Inside the chest cushion of a patient lift we need a stiff base that foam and cover can be fixed to. In the worst case the whole person, 1,177 N, lies on this one cushion.

From the cushion's middle, the steel plate beneath has four holes for M6 screws: 72 mm below and 62 mm above, each 58 mm to the left and right. The plate reaches 78 mm to each side and 76 mm upward. It has openings up to 96 mm wide and 73 mm long.

The finished cover measures 192 mm along the chest and 228 mm across, with 36 mm corners. Its cloth is 1 mm thick and is turned under the edge by 14 mm, where it must take staples. The cushion should still sit flat on the steel and come off with a screwdriver. 500 a year.

Plywood takes staples and glue, needs no tool and is easily routed, so it beats a plastic or steel base here. I paint it against damp.

The board is 190 × 226 mm, one cloth thickness inside the cover all round, and 9 mm thick. Spread over it, the person's weight is 0.027 MPa. Across a 96 mm opening in the steel this bends the board to about 2.3 MPa, and where it overhangs the plate by 35 mm to about 1.2 MPa. Both are small for plywood.

Round the underside runs a rebate, 1 mm deep and 14 mm wide. The turned-under cloth fills it, so the middle of the board rests directly on the steel.

Four 7.5 mm holes match the plate's pattern. They take M6 tee nuts pressed in from the foam side, so the cushion can be unscrewed from behind, with the steel plate off the machine, without opening its cover.

CAD program (OpenSCAD, mm):

```openscad
// Chest board.

$fn = 96;

SIDES = [-1, 1];
CLOTH = 1;
BACKING_T = 9;
PAD_SCREW_Y = 58;
length = 192;
width = 228;
corner = 36;
hem = 15;
screws = [for (u = [-72, 62], side = SIDES) [u, side * PAD_SCREW_Y]];
TEE_NUT_D = 7.5;
eps = 0.01;

module cushion_plan(inset = 0) {
    offset(r = corner - inset)
        square([length - 2 * corner, width - 2 * corner], center = true);
}

module prism(z0, z1, inset = 0) {
    translate([0, 0, z0])
        linear_extrude(height = z1 - z0)
            cushion_plan(inset);
}

difference() {
    union() {
        prism(CLOTH, BACKING_T, CLOTH);
        prism(0, CLOTH + eps, hem);
    }
    for (p = screws)
        translate(p)
            cylinder(d = TEE_NUT_D, h = 3 * BACKING_T, center = true);
}
```
